One end wall of a light-tight sensor cabin has to carry an air conditioner. Datum: the middle of the wall opening, seen from outside.

- Opening: 520 wide, 1,896 high, with a rebate 40 mm wide all round. A foam angle lines it, 5.5 mm thick along the edge and 5 mm on the rebate, where a hard stop at each fixing screw sets it to 3.5 mm.
- Fixing screws, 4.8 mm tapping: at ±237 mm, eight a side at 240 mm pitch; and at ±925 mm height, at -160, 0 and 160 mm.
- The cooler weighs 14 kg and fits from inside. Its flange spans ±215 mm, from 349 to 903 mm up.
- It breathes outside air over an area from -200 to 55 mm across and 679 to 891 mm up.
- It has thirteen M6 threads: five at 663 up, from -189 to 59 at 62 pitch; at 69 across, 769 and 874 up; at -205, 0, 205 and 520 up; at -160, 0, 160 and 367 up.
- Rain, dust, jolts. Four a year.

The panel closes the wall and carries 14 kg, about 140 N, close behind it. Thirteen screws and the cooler's own stiff flange spread that, so 2 mm of 5052-H32 is enough. The panel weighs 4.9 kg, but it comes off with the cooler on it: 19 kg at head height, a lift for two.

It is a flat laser-cut blank, 512 × 1,888 mm. That leaves 4 mm to the opening on every side, and the 5.5 mm foam is squeezed there into a light and dust seal. The 22 fixing holes are 6 mm for 4.8 mm screws, because the cabin is welded and its opening won't be exact.

Only the breathing area is cut out, 255 × 212 mm with 6 mm corners. The rest of the cooler stays behind closed sheet, out of the rain. The M6 screws go in from outside through 6.6 mm holes. Sheet and flange lap by only 12 mm above the breathing area, and a dry joint would let rain creep through there into the cabin. So the cooler is bedded in neutral silicone sealant: before it is screwed on, its flange gets an unbroken 5 mm bead round the breathing area, and a ring round each M6 thread. No cooler screw stands above the breathing area or to its left, but the bead's section of 20 mm² fills a gap of up to 1.6 mm across the 12 mm lap. The panel lies face down with the cooler on it until the silicone has set. A cooler that is changed has to be cut free and bedded anew.

The outside is powder coated, and the inside is painted matt black.

The model, in build123d:

```python
"""Cooler panel, about its middle and seen from outside. The cooler's heights are given from the ground, 1511 below that middle."""

from build123d import *

def grid(xs, ys):
    return [(x, y) for x in xs for y in ys]


def row(count, pitch, middle=0):
    return [middle + (k - (count - 1) / 2) * pitch for k in range(count)]


CLEAR = {3: 3.4, 4: 4.5, 5: 5.5, 6: 6.6, 8: 9, 10: 11, 12: 13.5, 14: 15.5, 16: 17.5}
TAPPING_CLEAR = 6
CABIN_MID_Z = 1511
OPENING_H = 948
CORNER_Y = 260
PANEL_T, PANEL_GAP, PANEL_SCREW_EDGE, PANEL_SCREW_Z = 2, 4, 23, row(8, 240)
END_OPENING = 2 * CORNER_Y
END_SCREW_Y = row(3, 160)  # along the top and bottom of an end panel
COOLER_OPENING = (-200, 55, 2190, 2402)
COOLER_SCREWS = grid(row(5, 62, -65), [2174]) + grid([69], (2280, 2385)) + grid(row(3, 205), [2031]) + grid(END_SCREW_Y, [1878])


def outline(points, radius=0):
    """A polygon with rounded corners."""
    area = sum(a[0] * b[1] - a[1] * b[0] for a, b in zip(points, [*points[1:], points[0]]))
    with BuildSketch() as shape:
        Polygon(*(points if area > 0 else points[::-1]), align=None)
        if radius:
            fillet(shape.vertices(), radius)
    return shape.sketch


def span(x0, x1, y0, y1, radius=0):
    return outline([(x0, y0), (x1, y0), (x1, y1), (x0, y1)], radius)


def block(x0, x1, y0, y1, z0, z1, radius=0, mode=Mode.ADD):
    """A box between limits, its upright edges rounded."""
    extrude(Plane.XY.offset(z0) * span(x0, x1, y0, y1, radius), amount=z1 - z0, mode=mode)


def pierce(d, points):
    """Holes right through, along z."""
    with Locations(*points):
        Hole(d / 2)


def edge_screws(opening):
    return END_SCREW_Y if opening == END_OPENING else row(2, opening / 2)


def panel_screws(opening):
    """The screws round a panel, from its middle."""
    return grid(row(2, opening - 2 * PANEL_SCREW_EDGE), PANEL_SCREW_Z) + grid(edge_screws(opening), row(2, 2 * (OPENING_H - PANEL_SCREW_EDGE)))


def wall_panel(opening):
    """Adds a panel with its screw holes."""
    Box(opening - 2 * PANEL_GAP, 2 * (OPENING_H - PANEL_GAP), PANEL_T)
    pierce(TAPPING_CLEAR, panel_screws(opening))


def from_middle(points):
    return [(x, z - CABIN_MID_Z) for x, z in points]


y0, y1, z0, z1 = COOLER_OPENING
with BuildPart() as panel:
    wall_panel(END_OPENING)
    block(y0, y1, z0 - CABIN_MID_Z, z1 - CABIN_MID_Z, -PANEL_T, PANEL_T, 6, Mode.SUBTRACT)  # the cooler is bedded in sealant round it, which is left out
    pierce(CLEAR[6], from_middle(COOLER_SCREWS))

result = panel.part
```
